The fixed half of an optical encoder needs a foundation on the back of a motor, true to the shaft and adjustable in angle.

Datum: the motor's flat rear face, with the shaft's axis as centre.
- Motor: 11 H7 bore for centring; two M2 screws at x = ±13.6.
- The encoder must turn 6° each way about the shaft before the screws are tightened.
- Shaft: up to 6 mm across where it passes through.
- Detector board on top: 20 x 24.6 mm, with 1.3 mm locating holes at (8, 3) and (-8, 5).
- Emitter housing, also on top: 32 mm round, cut flat at y = 14 where wires pass. Its 1.3 mm locating holes lie 13.6 mm out, at 20° and 160°.
- The detector works 0.2 mm from a glass disc, in air of 85 °C.
- 20,000 are made each year.

In air of 85 °C and with a 0.2 mm optical gap, the base must neither creep nor swell. PPS-GF40 stays stable there and moulds to fine detail.

It is a plate 1.2 mm thick with the same 32 mm round and flat as the emitter housing above it. Below, a collar of 10.94 mm enters the motor's bore with 0.06 mm of play. The collar keeps the reader centred while it is turned. An 8.6 mm hole clears the shaft.

The screws pass through slots 2.3 mm wide. Their centres run 2.86 mm, which is 2 x 13.6 x tan 6°, so the base swings the full 6° each way.

Four pegs, 1.2 mm thick and 1 mm high, locate the parts on top: two for the board, two for the emitter housing. They have 0.1 mm of play in their holes. That lets the detector be shifted true to the collar under a microscope before it is bonded.

The model, in OpenSCAD:

```openscad
// Encoder base.

$fn = 96;

REAR_BORE = 11;
BASE_T = 1.2;
BASE_BORE = 8.6;
BASE_COLLAR = 1.3;
COLLAR_PLAY = 0.06;
READER_D = 32;
READER_FLAT = 14;
READER_SCREW_AT = 13.6;
READER_SWING = 6;  // the disc may sit 3 degrees off the rotor's magnets, which the slots trim against the motor's back EMF
READER_SLOT = 2.3;
PEG_D = 1.2;
PEG_H = 1;
PEG_ANGLES = [20, 160];
SUB_BOARD_PEGS = [[8, 3], [-8, 5]];  // within their play the board is shifted under a microscope, reticle true to the base's collar, and bonded
eps = 0.01;

function polar(radius, angle) = [radius * cos(angle), radius * sin(angle)];

READER_HOLES = [for (side = [1, -1]) [side * READER_SCREW_AT, 0]];
PEGS = [for (a = PEG_ANGLES) polar(READER_SCREW_AT, a)];

// The base's round, which the emitter housing shares, with the flat that the wires pass.
module reader_outline(flat) {
    difference() {
        circle(d = READER_D);
        translate([-READER_D / 2 - eps, flat])
            square(READER_D + 2 * eps);
    }
}

module reader_slots() {
    for (at = READER_HOLES)
        translate(at)
            hull()
                for (side = [1, -1])
                    translate([0, side * READER_SCREW_AT * tan(READER_SWING)])
                        circle(d = READER_SLOT);
}

module base() {
    difference() {
        union() {
            linear_extrude(BASE_T)
                reader_outline(READER_FLAT);
            translate([0, 0, -BASE_COLLAR])
                cylinder(d = REAR_BORE - COLLAR_PLAY, h = BASE_COLLAR + eps);
        }
        translate([0, 0, -BASE_COLLAR - eps])
            cylinder(d = BASE_BORE, h = BASE_COLLAR + BASE_T + 2 * eps);
        translate([0, 0, -eps])
            linear_extrude(BASE_T + 2 * eps)
                reader_slots();
    }
    for (at = concat(PEGS, SUB_BOARD_PEGS))
        translate([at[0], at[1], BASE_T - eps])
            cylinder(d = PEG_D, h = PEG_H + eps);
}

base();
```
